This is the handle that stays still on a tube bender, and it also holds back the 15 mm tube, whose centre runs along x = -48 at z = 11, measured from the bender's pivot; the tube pushes it outwards with 2.9 kN at y = -34 while a hand pulls 300 N near the far end. It fastens to the bender's body on a flat face at z = -10, by M6 screws at (-42, -35) and (-21, -31) and 5 mm spring pins at (-48, -47) and (-11, -25), and must clear a ledge of that body reaching out to x = -56 and up to z = 3, and a link's end of 13.5 mm radius that stops at (-77, -14). It should reach no more than 410 mm from the pivot, give a hand 60 mm from its end a lever of at least 250 mm, fit a vice, measure 100 mm, and stand wet sites; 4,000 are needed a year.

Hook, bar and tongue are one forging in 6061-T6 aluminium, anodised. The head stands 50 mm tall but the bar is only 16 mm thick, so cutting it from solid would waste most of the metal.

The hook's lip reaches over the tube, and its 7.6 mm radius groove bears on 7 mm of straight length with eased ends, so that the tube can swing in. Below, the hook is cut back to pass 1 mm above the ledge.

The tongue is 15 mm thick and about 39 mm wide at its root. The push acts 28.5 mm above its middle, so it bends to 2,940 x 28.5/1,462 = 57 MPa before the 2.3 mm root radius concentrates it; this is the place to proof-load. Screw heads are sunk 6.5 mm.

The bar is 28 mm wide, narrows to a 22 mm grip and flares to a foot. It ends about 362 mm below the pivot, and a hand 60 mm from the end has a lever of about 306 mm. Its flat faces suit a vice, and ticks every 10 mm give a 150 mm rule.

The part in CadQuery (millimetres):

```python
"""Fixed handle."""

import math
import cadquery as cq

TUBE_D = 15
BEND_R = 48
TUBE_Z = 11
GROOVE_R = 7.6
HELD_LEG = 66
LEAD = (35, 25)  # radius and angle by which a groove's end curves away from the tube
DRAFT = 3
EDGE_R = 1.5
BLEND_R = 2
CORNER_R = 3
STOCK = 1
TICK_DEPTH = 0.4
LEDGE_Z = 3
PAD_Z = -10
TONGUE, TONGUE_FROM, TONGUE_HEEL = [(-4, -32), (-4, -18)], 13, (-77, -70)
TONGUE_BOTTOM, ROOT_X, ROOT_R = -25, -58, 2.3
SCREWS = [(-42, -35), (-21, -31)]
SCREW_HOLE = 6.6
SCREW_SINK_D = 11
SCREW_SINK = 6.5
DOWELS = [(-48, -47), (-11, -25)]
DOWEL_D = 5
BAR = cq.Location((-57.3, -50, 0), (0, 0, 1), -2.5)
BAR_TOP, BAR_T, BAR_L, BAR_W, GRIP_W, FOOT_W, BAR_EDGE = 3, 16, 314, 28, 22, 26, 2
BAR_BOTTOM, BAR_PARTING = BAR_TOP - BAR_T, PAD_Z + 1.5 * STOCK
CRANK_AT, STEP_FROM, STEP_TO, STEP_R, FOOT_FROM, FOOT_SLANT = 6, 171, 185, 25, 300, 5
HOOK_TOP, HOOK_BACK, HOOK_TIP, HOOK_HEEL, HOOK_R = 25, (-57, -24), (-43.5, -39), (-70, -50.5), 4
HOOK_UNDER, HOOK_LIP, HOOK_RUN = LEDGE_Z + 1, -52.5, (-34, -41)  # the groove's lower lip, and its straight part
RULE_FROM, RULE_STEP, RULE_COUNT, RULE_EDGE, RULE_TICKS = 2, 10, 16, 3, (2.5, 4.5)


def on(place, x, y):
    return (place * cq.Location((x, y, 0))).toTuple()[0][:2]


def level(part, z):
    """The edges that lie at that height, the longest last."""
    return (
        part.edges()
        .filter(lambda e: all(abs(e.positionAt(t).z - z) < 1e-4 for t in (0, 0.3, 1)))
        .sort(lambda e: e.Length())
    )


# middle and length of each tick, in the bar's frame
RULE = [
    (edge + way * length / 2, -RULE_FROM - k * RULE_STEP, length)
    for edge, way, first in ((RULE_EDGE - BAR_W, 1, 0), (-RULE_EDGE, -1, 1))
    for k in range(first, RULE_COUNT)
    for length in [RULE_TICKS[k in (0, RULE_COUNT - 1)]]
]


def ticks(length):
    """Engraved vee grooves."""
    return (
        cq.Workplane(cq.Plane(BAR * cq.Location((0, 0, BAR_TOP))))
        .pushPoints([(x, y) for x, y, tick in RULE if tick == length])
        .slot2D(length + 2 * TICK_DEPTH, 2 * TICK_DEPTH)
        .extrude(-0.9 * TICK_DEPTH, taper=45)
    )


def bar_outline(*head):
    """The bar, and the corners of its head from the inner edge to the hook's back."""
    crank = on(BAR, -BAR_W, CRANK_AT)
    step = [on(BAR, -BAR_W, -STEP_FROM), on(BAR, -GRIP_W, -STEP_TO), on(BAR, -GRIP_W, -FOOT_FROM)]
    foot = [on(BAR, -FOOT_W, -BAR_L), on(BAR, 0, FOOT_SLANT - BAR_L)]
    outline = cq.Sketch().polygon([crank, *step, *foot, *head, HOOK_BACK, crank])
    for radius, points in ((STEP_R, step), (CORNER_R, foot), (HOOK_R, [crank, *head, HOOK_BACK])):
        for x, y in points:
            corner = cq.selectors.NearestToPointSelector((x, y, 0))
            outline = outline.reset().vertices(corner).fillet(radius)
    return cq.Workplane("XY", origin=(0, 0, BAR_PARTING)).placeSketch(outline.reset())


def bar_half(head, heel, face, height):
    """What one die forms: the bar as far as that face, and its head, which stands out to that height from the heel on."""
    way = math.copysign(1, height - face)
    block = cq.Sketch().rect(3 * BAR_W, 3 * BAR_W).vertices().fillet(HOOK_R).reset()
    heights = (
        cq.Workplane("XY", origin=(heel[0] + 1.5 * BAR_W, heel[1] + 1.5 * BAR_W, face))
        .placeSketch(block)
        .extrude(way * HOOK_TOP, taper=DRAFT)
        .union(
            cq.Workplane("XY", origin=(0, 0, face - way * BAR_T / 2))
            .box(3 * BAR_L, 3 * BAR_L, BAR_T)
        )
    )
    heights = level(heights, face)[:-4].fillet(BLEND_R)
    half = bar_outline(*head).extrude(height - BAR_PARTING, taper=DRAFT).intersect(heights)
    half = level(half, face)[-1].fillet(BAR_EDGE)
    return level(half, height).fillet(EDGE_R)


def fixed_handle_forging():
    hook, tongue = [on(BAR, 0, 0), HOOK_TIP], [on(BAR, 0, -TONGUE_FROM), *TONGUE]
    # the blend from hook to tongue
    blend = bar_outline(*hook).extrude(2 * BLEND_R, taper=DRAFT).union(
        cq.Workplane("XY", origin=(0, 0, BAR_PARTING - BLEND_R))
        .box(3 * BAR_L, 3 * BAR_L, BLEND_R, centered=(True, True, False))
    )
    blend = level(blend, BAR_PARTING)[:-4].fillet(BLEND_R)
    return (
        blend.intersect(bar_outline(*tongue).extrude(BLEND_R, taper=DRAFT))
        .union(bar_half(hook, HOOK_HEEL, BAR_TOP, HOOK_TOP))
        .union(bar_half(tongue, TONGUE_HEEL, BAR_BOTTOM, TONGUE_BOTTOM))
    )


HOOK_GROOVE_X = -BEND_R + GROOVE_R - TUBE_D / 2  # its floor bears on the tube


def lead(y, angle):
    """A point on the groove's curved end that starts at y."""
    a = math.radians(angle)
    return HOOK_GROOVE_X - LEAD[0] * (1 - math.cos(a)), y + LEAD[0] * math.sin(a)


# the tongue's face, and room for the ledge under the hook's lip
tongue_face = (
    cq.Workplane("XZ", origin=(ROOT_X, 0, PAD_Z))
    .rect(-2 * ROOT_X, HOOK_UNDER - PAD_Z, centered=False)
    .extrude(2 * HELD_LEG)
    .edges("|Y")
    .fillet(ROOT_R)
)
ledge_room = (
    cq.Workplane("XZ", origin=(HOOK_LIP, 0, 0))
    .rect(BAR_W, TUBE_Z, centered=False)
    .extrude(2 * HELD_LEG)
)

# groove for 15 mm tube
path = (
    cq.Workplane("XY", origin=(0, 0, TUBE_Z))
    .moveTo(*lead(HOOK_RUN[0], LEAD[1]))
    .threePointArc(lead(HOOK_RUN[0], LEAD[1] / 2), lead(HOOK_RUN[0], 0))
    .lineTo(*lead(HOOK_RUN[1], 0))
    .threePointArc(lead(HOOK_RUN[1], -LEAD[1] / 2), lead(HOOK_RUN[1], -LEAD[1]))
)
groove = (
    cq.Workplane("XZ", origin=(HOOK_GROOVE_X + GROOVE_R, HOOK_RUN[0], TUBE_Z))
    .slot2D(4 * GROOVE_R, 2 * GROOVE_R)
    .sweep(path, transition="transformed")
)

handle = fixed_handle_forging().cut(tongue_face).cut(ledge_room).cut(groove)

for points, diameter, depth in (
    (SCREWS, SCREW_HOLE, PAD_Z - TONGUE_BOTTOM),
    (SCREWS, SCREW_SINK_D, SCREW_SINK),
    (DOWELS, DOWEL_D, PAD_Z - TONGUE_BOTTOM),
):
    handle = handle.cut(
        cq.Workplane("XY", origin=(0, 0, TONGUE_BOTTOM))
        .pushPoints(points)
        .circle(diameter / 2)
        .extrude(depth)
    )

for length in RULE_TICKS:
    handle = handle.cut(ticks(length))

result = handle
```
